- Joins three upright body cans at the top and carries a removable head can.
- Datum: the robot's axis and the plane of the body cans' top rims, z = 0.
- Can ends: flat at z = −4. Each has two 4.5 mm holes, 52.8 mm out towards that can (60° left and right of the front, and behind) and 13.7 mm to each side.
- Head can: 153 mm inside, open rim at z = 0, wall 0.25 mm, 3.4 mm holes at z = 6.5, at the front and 120° to each side.
- A face frame's spine, 16 mm wide, comes down at the front, 72 to 75 mm from the axis, to z = 12. It sets the head's direction.
- Circuit board: centred 33 mm in front of the axis, holes at ±25.5 and ±12.5 mm.
- A plug needing 9 mm passes up the axis; its lead needs an anchor.
- Load: 21 N when lifted by the head. One a year.

Feet, bosses and posts point both up and down, so a powder-printed PA12 tray makes them in one piece without supports.

Six feet, 11 mm across, reach down to the flat can ends and keep the floor 2 mm above the rims. Each takes a 4.2 mm tapping screw from below. A lift puts 21/6 = 3.5 N on each.

The tray is 152.8 mm across and 9 mm high, with a 3 mm floor, a 2.5 mm wall and ribs to the feet. Its rim is cut back 1 mm except on three pads, each about 15 mm wide, at the head screws, where the thin can bears. Brass M3 inserts go in there, because the head comes off for repairs.

Two posts, 10 mm high, stand 16.6 mm apart and guide the spine with 0.3 mm on each side. Four bosses carry the board. The plug passes a 9 mm centre hole, and its lead is tied to a post behind it.

CAD program (FreeCAD, mm):

```python
"""Head base. A ribbed tray that stands on the three body cans with six feet and holds their tops together. The underside of its floor is z = 0."""

import math
import FreeCAD as App
import Part
from FreeCAD import Vector

CAN_R = 153 / 2
TIN = 0.25
WALL_R = CAN_R + TIN
PANEL_DEPTH = 4
CAN_GAP = 3
CLUSTER_R = (2 * WALL_R + CAN_GAP) / math.sqrt(3)
LEFT, RIGHT, REAR = -60, 60, 180  # where each body can stands
CANS = (LEFT, RIGHT, REAR)
FACE_PILOT = 2.3
NECK_PILOT = 3.3
DISC_D, DISC_T, DISC_INSET, DISC_CHAMFER = 152.8, 9, 2, 0.8
DISC_RELIEF, RELIEF_R, DISC_PAD = 1, 5, 16  # degrees at each screw between the centre lines of the cut-backs; their round ends leave a pad of about 12, and the thin wall springs over the three
HEAD_DISC_SCREWS = (-120, 0, 120)
LEAD_HOLE = 9  # passes a plug
NECK_R, NECK_SPREAD, NECK_BOSS, NECK_FOOT = 40, 20, 11, PANEL_DEPTH + DISC_INSET  # two screws in the flat of each can's end
BASE_FLOOR, BASE_WALL, BASE_RIB, BASE_BLOCK = 3, 2.5, (2, 6.5), 11
HEAD_INSERT = (3, 6)
INSERT_DEPTH = 7.5
KEY = (4, 6, 10)
KEY_Y = -71
LAND_PAD = 7
PRINT_PLAY = 0.3
FRAME_T = 3
SPINE_W = 16
POST_AT, POST_H = (0, 14), 12  # the plug's lead is tied to this post
BOARD_AT = (0, -33)
BOARD_SCREWS = [(sx * 25.5, sy * 12.5) for sx in (-1, 1) for sy in (-1, 1)]
BOARD_BOSS = 7
Z = Vector(0, 0, 1)


def polar(r, az):
    return Vector(r * math.sin(math.radians(az)), -r * math.cos(math.radians(az)), 0)


def on_wall(az, z, r=WALL_R):
    """A place on a can that stands on the z axis: Y up, Z out of the wall."""
    turn = App.Rotation(Z, az) * App.Rotation(Vector(1, 0, 0), 90)
    return App.Placement(polar(r, az) + Vector(0, 0, z), turn)


def block(width, depth, height, x, y, z=0):
    """A box centred on x and y that stands on z."""
    return Part.makeBox(width, depth, height, Vector(x - width / 2, y - depth / 2, z))


BODY_END_HOLES = [polar(NECK_R, 180 + a) for a in (-NECK_SPREAD, NECK_SPREAD)]
RELIEF_PATH_R = DISC_D / 2 - DISC_RELIEF + RELIEF_R


def reliefs(screws):
    """From which azimuth to which the centre line of each cut-back runs; its round ends reach a little further."""
    return [(a + DISC_PAD / 2, b - DISC_PAD / 2) for a, b in zip(screws, (*screws[1:], screws[0] + 360))]


def padded_disc(screws):
    """Fits a can's open end: a lead-in chamfer on top, and the rim cut back between its screws."""
    disc = Part.makeCylinder(DISC_D / 2, DISC_T)
    disc = disc.makeChamfer(DISC_CHAMFER, [e for e in disc.Edges if e.CenterOfMass.z > DISC_T - 0.01])
    inner, outer = RELIEF_PATH_R - RELIEF_R, RELIEF_PATH_R + RELIEF_R
    for a, b in reliefs(screws):
        mid = (a + b) / 2
        end_a = polar(RELIEF_PATH_R, a) + polar(RELIEF_R, a - 90)
        end_b = polar(RELIEF_PATH_R, b) + polar(RELIEF_R, b + 90)
        slot = Part.Wire([
            Part.Arc(polar(outer, a), polar(outer, mid), polar(outer, b)).toShape(),
            Part.Arc(polar(outer, b), end_b, polar(inner, b)).toShape(),
            Part.Arc(polar(inner, b), polar(inner, mid), polar(inner, a)).toShape(),
            Part.Arc(polar(inner, a), end_a, polar(outer, a)).toShape(),
        ])
        disc = disc.cut(Part.Face(slot).extrude(Vector(0, 0, DISC_T)))
    return disc


NECKS = [App.Rotation(Z, can).multVec(p - Vector(0, CLUSTER_R, 0)) for can in CANS for p in BODY_END_HOLES]

inside = DISC_D / 2 - DISC_RELIEF - BASE_WALL
pocket = Part.makeCylinder(inside, DISC_T, Vector(0, 0, BASE_FLOOR))
for az in HEAD_DISC_SCREWS:
    screw_block = block(BASE_BLOCK, 2 * BASE_BLOCK, DISC_T, 0, -DISC_D / 2, BASE_FLOOR)
    pocket = pocket.cut(screw_block.rotated(Vector(), Z, az))
pocket = pocket.cut(block(SPINE_W + 2 * (KEY[0] + PRINT_PLAY), KEY[1], DISC_T, 0, KEY_Y, BASE_FLOOR))
part = padded_disc(HEAD_DISC_SCREWS).cut(pocket)

added = [Part.makeCylinder(LEAD_HOLE / 2 + BASE_WALL, BASE_RIB[1])]
holes = []
for neck in NECKS:
    rib = Part.makeBox(inside + BASE_RIB[0] / 2, BASE_RIB[0], BASE_RIB[1], Vector(0, -BASE_RIB[0] / 2, 0))
    added.append(rib.rotated(Vector(), Z, math.degrees(math.atan2(neck.y, neck.x))))
for neck in NECKS:
    foot = neck - Vector(0, 0, NECK_FOOT)
    added.append(Part.makeCylinder(NECK_BOSS / 2, NECK_FOOT + DISC_T, foot))
    holes.append(Part.makeCylinder(NECK_PILOT / 2, NECK_FOOT + DISC_T, foot))
for x, y in BOARD_SCREWS:
    at = Vector(BOARD_AT[0] + x, BOARD_AT[1] + y, 0)
    added.append(Part.makeCylinder(BOARD_BOSS / 2, DISC_T, at))
    holes.append(Part.makeCylinder(FACE_PILOT / 2, DISC_T, at))
added.append(block(LAND_PAD, FRAME_T, DISC_T + POST_H, *POST_AT))
for s in (-1, 1):
    added.append(block(*KEY, s * (SPINE_W / 2 + PRINT_PLAY + KEY[0] / 2), KEY_Y, DISC_T))
holes.append(Part.makeCylinder(LEAD_HOLE / 2, DISC_T + 2, Vector(0, 0, -1)))
for az in HEAD_DISC_SCREWS:
    # starts 1 outside the rim
    bore = Part.makeCylinder((HEAD_INSERT[0] + 1) / 2, INSERT_DEPTH + 1, Vector(0, 0, -INSERT_DEPTH))
    holes.append(bore.transformed(on_wall(az, DISC_T / 2, DISC_D / 2).toMatrix()))

part = part.multiFuse(added).removeSplitter()
for hole in holes:
    part = part.cut(hole)

result = part.removeSplitter()
Part.show(result)
```
